The radiator of a car's front module rests on a rubber bush at each lower corner. This job is the left seat, 100,000 a year.

Measure from the point on the support's upper inner edge that lies under the bush. The bush's axis runs across the car, 74 mm above it. The bush has a groove 20 mm across and 3 mm wide between 24 mm lips, and the groove lies just inboard of the plane of the support's inner side. That side is a flat aluminium wall, 44 mm high, free from 48 mm behind the datum to 52 mm ahead. On top of the support another plate stands 19 mm outboard of the inner side.

The radiator arrives from behind, held 10 mm high, and is then lowered. It must not slip back out afterwards. Shocks bring 350 N down and 140 N sideways at the bush.

A 3 mm sheet fits the bush's groove and lies flat on the support's inner side, where it is welded. 5052-H32 suits the weld and the salt, and a progressive die makes the piece in one run.

The notch is 20 mm wide and open at the top. Behind the bush its lip is only 8 mm high, so the radiator passes over it when held 10 mm up and is caught once lowered. In front the sheet stands 22 mm above the notch's floor, as a stop.

The side load decides the section. 140 N at 74 mm would bend a flat 52 mm strip to about 130 MPa, too much beside a weld. A leg bent outward along the front edge stands on the support's top and brings this down to about 40 MPa when the push is outward. An inward push would lift a loose foot off the support and leave the flat strip at its 130 MPa, so the foot must be welded to the support's top as well, with a 3 mm fillet at its front face, along the 10 mm up to the rounded corner. The leg ends 4 mm short of the neighbouring plate. A second, short leg at the rear edge points inward and has a 6 mm hole.

The part in CadQuery (millimetres):

```python
"""Left seat. The sketch's x runs forward along the car, y up and z outward; the bush lies in the notch.
The brief's datum is at (13, 72, 3) in the sketch; the last line mirrors the piece, which takes it to (-13, 72, 3)."""

from math import sqrt
import cadquery as cq

SUPPORT_Z = 50
SUPPORT_W = 44
SEAT_T = 3
MOUNT_Z = (146, 447)
RAD_Y = 13
BUSH_D = 20


def flange(x, start, end, t, leg, way):
    """Bend (inside radius t) and leg on the edge at x of a sheet from z = 0 to t, from y = start to end.
    way: 1 for a right edge bent up, -1 for a left edge bent down."""
    hinge = 2 * t if way > 0 else -t
    tip = hinge + way * leg
    k = way * t * sqrt(0.5)
    return (
        cq.Workplane("XZ", origin=(0, start, 0))
        .moveTo(x, hinge - way * 2 * t)
        .threePointArc((x + 2 * k, hinge - 2 * k), (x + way * 2 * t, hinge))
        .lineTo(x + way * 2 * t, tip)
        .lineTo(x + way * t, tip)
        .lineTo(x + way * t, hinge)
        .threePointArc((x + k, hinge - k), (x, hinge - way * t))
        .close()
        .extrude(start - end)
        .edges("|X")
        .fillet(2)
    )


y, z, r = RAD_Y, MOUNT_Z[0], BUSH_D / 2

seat = (
    cq.Workplane("XY")
    .polyline([(-16, 34), (36, 34), (36, z + 12), (y, z + 12), (y, z - 2), (-8, z - 2), (-10, 95), (-16, 74)])
    .close()
    .extrude(SEAT_T)
)
for corner_x, corner_y, radius in [(36, 34, 5), (36, z + 12, 5), (-8, z - 2, 4), (-10, 95, 10), (-16, 74, 4)]:
    corner = cq.selectors.NearestToPointSelector((corner_x, corner_y, SEAT_T / 2))
    seat = seat.edges("|Z").edges(corner).fillet(radius)

notch = cq.Workplane("XY").center(y, z + 20).slot2D(40 + 2 * r, 2 * r, 90).extrude(SEAT_T)
bore = cq.Workplane("YZ", origin=(-16, 54, -13)).circle(6 / 2).extrude(-10)

seat = (
    seat.cut(notch)
    .union(flange(-16, 34, 68, SEAT_T, 17, -1))
    .union(flange(36, SUPPORT_Z + SUPPORT_W / 2, z - 6, SEAT_T, 12, 1))  # stands on the support against side loads
    .cut(bore)
)

result = seat.mirror("YZ")
```
